Steering rods on a field robot link a crank inside a closed housing to a wheel outside it. Design the bar between the two ball joints.

- Ball centres are 135 mm apart with the wheel straight. The length must be adjustable to align the wheel, and then stay locked.
- Joints: bought rod ends with a female M4 thread, 24 mm from ball centre to mouth, to be screwed in 9 mm. The two joints' angles to each other are set at assembly.
- A lock nut M4 is 3.2 mm high.
- A rubber bellows seals the housing. Its neck has a 5.6 mm bore, and must grip the bar and travel with it.
- Load: 365 N, push or pull, when one wheel jams at full lock.
- The outer half runs in wet soil.

Each robot has four, and one robot is built a year.

The bellows settles the diameter: a smooth 6 mm bar stretches its 5.6 mm neck and seals. Strength is then no issue. As a strut 135 mm long it buckles near 6,900 N, against 365 N.

The bar is 105 mm long, with M4 threads at both ends. One is 9 mm long, and its rod end is drawn tight on the shoulder. The other is 14 mm long: 9 mm in the rod end and 5 mm for the lock nut and adjustment. One turn changes the length by 0.7 mm.

Each thread ends in a groove 3.1 mm in diameter and 1.5 mm wide, so the die can run out and the rod end can seat. That is the weakest section: 365 N on 7.5 mm² is 49 MPa. Tempered 420 stainless yields at 600 MPa, which leaves plenty for knocks, and it stands wet soil. Bright bar goes straight into a collet; only the ends are turned and threaded.

CAD program (CadQuery, mm):

```python
"""Track rod."""

import cadquery as cq

LEAD_IN = 0.45
ROD_END_REACH = 24
ROD_THREAD = 9
ROD_NUT_ROOM = 5
KINGPIN_X = 152
ARM_PIN = (-8, 38)
CRANK_PIN_X = 9


def rod_shoulders(centres):
    """The rod end at +z is drawn tight on its shoulder; the one at -z is set for length and angle, and locked by a nut."""
    end = centres / 2 - ROD_END_REACH
    return ROD_NUT_ROOM - end, end


TRACK_LONG = KINGPIN_X + ARM_PIN[0] - CRANK_PIN_X
RELIEF_D, RELIEF_WIDE = 3.1, 1.5


def link_rod(centres):
    low, high = rod_shoulders(centres)
    rod = (
        cq.Workplane("XY", origin=(0, 0, low))
        .circle(6 / 2)
        .extrude(high - low)
        .edges("%CIRCLE")
        .chamfer(LEAD_IN)
    )
    for shoulder, s, tip in ((low, -1, "<Z"), (high, 1, ">Z")):
        thread_start = shoulder + s * RELIEF_WIDE
        thread_end = s * (high + ROD_THREAD)
        thread = (
            cq.Workplane("XY", origin=(0, 0, thread_start))
            .circle(4 / 2)
            .extrude(thread_end - thread_start)
            .faces(tip)
            .edges()
            .chamfer(LEAD_IN)
        )
        # thread reliefs
        relief = (
            cq.Workplane("XY", origin=(0, 0, shoulder))
            .circle(RELIEF_D / 2)
            .extrude(s * RELIEF_WIDE)
        )
        rod = rod.union(relief).union(thread)
    return rod


result = link_rod(TRACK_LONG)
```
